We need the top plate of a six-rotor drone's hub. A second plate lies 32 mm below, with the arm roots held between.

Datum: hub centre, X forward, Y left, mm. M3 fixings pass at (±95.1, ±35.3), (±99.1, ±28.3), (±34.2, ±85.5), (±26.2, ±86.3), (±20, ±61), (±20, ±99), (±97, 0), (0, ±52), (±45, ±26), (69, ±21) and (−70, ±18). There are 4 mm lock pins at (±69, ±62.9), a 2 mm dowel at (−20, 95) and rubber mounts with 6.5 mm necks at (±24, ±38). M3 cover screws come from above at (46, ±73) and (−84, ±29), where no spanner reaches beneath.

Fingers must reach plugs within 34 mm of the centre. Each folding arm pushes this plate up with 169 N at 100 mm radius, and the lower one down with 146 N at 52 mm. 50 a year.

The plate ties every arm root to the one below, so it has to be flat, stiff and full of accurately placed holes. I rout it from 2 mm 6061 sheet. Across the middle, the pair resists the arms' couples by pull and push in the sheets, 32 mm apart. Between 52 and 100 mm radius no web joins the sheets, so there the 169 N bends them. Each arm's sixth of the ring is about 50 mm wide at 52 mm radius, with a section modulus of 50 × 2² / 6 = 33 mm³. If this sheet took the whole 169 × 48 = 8,100 N·mm alone, that would make 243 MPa, and 6061-T6 sheet is guaranteed to only about 240 MPa before it yields. But the M3 fixings near both radii tie it to the lower sheet, which is as thick, so the two bend together and each takes about half. That makes 122 MPa, so 2 mm is enough without ribs. 6061 also accepts clinched nuts, which the cover screws need because nobody can hold a nut under them; those four holes are 4.2 mm.

The outline is about 211 × 212 mm and follows the outer fixings, with 3 mm corners. The middle is opened to 76 mm, which clears the plugs and leaves room for an edge grommet. It still leaves 3.7 mm of metal to the rubber mounts' holes.

M3 holes are 3.4 mm, so that the plate drops over many studs at once. The lock pins get 4.2 mm. The dowel gets 2.1 mm, a free fit that lets it drop in. It sets a direction together with the M3 bolt 4 mm away: 0.05 mm of side play at the dowel and 0.2 mm at the bolt allow 3.6° either way until the bolt is tight.

The model, in FreeCAD:

```python
"""Upper plate."""

import math
import FreeCAD as App
import Part
from FreeCAD import Vector

M3_CLEAR = 3.4
PRESS_NUT_HOLE = 4.2
DOWEL_PLAY = 0.1
ARM_ANGLES = (30, 90, 150, 210, 270, 330)
FOLDS = {1: 1, 3: -1, 4: 1, 6: -1}  # folding arms, and the sense in which each swings
FOLD_ANGLE = 54  # leaves room for three folded propellers side by side
PIVOT_R = 52
PLATE_T = 2
PLAIN_RIM = [(103, 22), (106, 30), (89, 56), (87, 63), (78, 64), (28, 99), (25, 106)]
HUB_OPENING = 76  # the power board's plugs and nuts are reached through it
ROOT_CLAMP_Y, ROOT_BOLT_X = (61, 99), 20
CLIP_R = 100
PARK_REACH = 58
CLIP_BOLTS = (-17, -25)
LOCK_REACH = 44
LOCK_HOLE = 4.2
PANEL_X = 97
COVER_FEET = [(-84, 29, 180), (-84, -29, 180), (46, 73, 45), (46, -73, -45)]
FOOT_DOWEL = (0, -4)
FOOT_DOWEL_D = 2
TRAY_DAMPER = (24, 38)
DAMPER_HOLE = 6.5
REGULATOR_X = 62
REGULATOR_HOLES = [(7, -21), (7, 21)]
STOP_X = -59
STOP_HOLES = [(-11, -18), (-11, 18)]
CENTRE = [(0, 0)]


def polar(r, angle):
    return r * math.cos(math.radians(angle)), r * math.sin(math.radians(angle))


def corners(x, y):
    return [(x, y), (-x, y), (-x, -y), (x, -y)]


def both_sides(half):
    """A half outline and its mirror image across X."""
    return half + [(x, -y) for x, y in reversed(half)]


def all_round(front, rear):
    return both_sides(front + [(-x, y) for x, y in reversed(rear)])


def outline(points, radius):
    """A polygon with rounded corners."""
    points = [Vector(x, y, 0) for x, y in points]
    arcs = []
    for i, corner in enumerate(points):
        back = points[i - 1] - corner
        ahead = points[(i + 1) % len(points)] - corner
        back.normalize()
        ahead.normalize()
        half = back.getAngle(ahead) / 2
        inward = back + ahead
        inward.normalize()
        setback = radius / math.tan(half)
        arcs.append((corner + back * setback,
                     corner + inward * (radius / math.sin(half) - radius),
                     corner + ahead * setback))
    edges = []
    for i, (start, middle, end) in enumerate(arcs):
        edges.append(Part.LineSegment(arcs[i - 1][2], start).toShape())
        edges.append(Part.Arc(start, middle, end).toShape())
    return Part.Face(Part.Wire(edges))


def bore(shape, d, z0, z1, at=CENTRE):
    return shape.cut([Part.makeCylinder(d / 2, z1 - z0, Vector(x, y, z0)) for x, y in at])


def turn(angle):
    return App.Placement(Vector(0, 0, 0), App.Rotation(Vector(0, 0, 1), angle))


def shift(x):
    return App.Placement(Vector(x, 0, 0), App.Rotation())


def spot(placement, x, y):
    point = placement.multVec(Vector(x, y, 0))
    return point.x, point.y


ARMS = [turn(angle) for angle in ARM_ANGLES]
PIVOTS = [polar(PIVOT_R, angle) for angle in ARM_ANGLES]
HINGES = {n: ARMS[n - 1] * shift(PIVOT_R) for n in FOLDS}
LOCKS = [spot(HINGES[n], *polar(LOCK_REACH, sense * FOLD_ANGLE / 2)) for n, sense in FOLDS.items()]
CLIPS = [HINGES[n] * turn(sense * swing) * shift(reach) * turn(sense * mouth)
         for swing, reach, mouth in ((0, CLIP_R - PIVOT_R, 90), (FOLD_ANGLE, PARK_REACH, -90)) for n, sense in FOLDS.items()]
CLIP_HOLES = [spot(clip, x, 0) for clip in CLIPS for x in CLIP_BOLTS]
RIM_STUDS = CLIP_HOLES[:8] + [(PANEL_X, 0), (-PANEL_X, 0)]
LEG_BOLTS = CLIP_HOLES[8:] + corners(ROOT_BOLT_X, ROOT_CLAMP_Y[1])
LID_POSTS = corners(ROOT_BOLT_X, ROOT_CLAMP_Y[0])
MAST_AT = (-ROOT_BOLT_X, ROOT_CLAMP_Y[1])
MAST_DOWEL = (MAST_AT[0] + FOOT_DOWEL[0], MAST_AT[1] + FOOT_DOWEL[1])
DECK_BOARD_BOLTS = [(centre + x, y) for centre, holes in ((REGULATOR_X, REGULATOR_HOLES), (STOP_X, STOP_HOLES)) for x, y in holes]

plate = outline(all_round(PLAIN_RIM, PLAIN_RIM), 3).extrude(Vector(0, 0, PLATE_T))
plate = bore(plate, HUB_OPENING, 0, PLATE_T)
plate = bore(plate, LOCK_HOLE, 0, PLATE_T, LOCKS)
plate = bore(plate, M3_CLEAR, 0, PLATE_T, PIVOTS + RIM_STUDS + LEG_BOLTS + LID_POSTS + DECK_BOARD_BOLTS)
plate = bore(plate, FOOT_DOWEL_D + DOWEL_PLAY, 0, PLATE_T, [MAST_DOWEL])
plate = bore(plate, PRESS_NUT_HOLE, 0, PLATE_T, [foot[:2] for foot in COVER_FEET])
plate = bore(plate, DAMPER_HOLE, 0, PLATE_T, corners(*TRAY_DAMPER))

result = plate
Part.show(result)
```
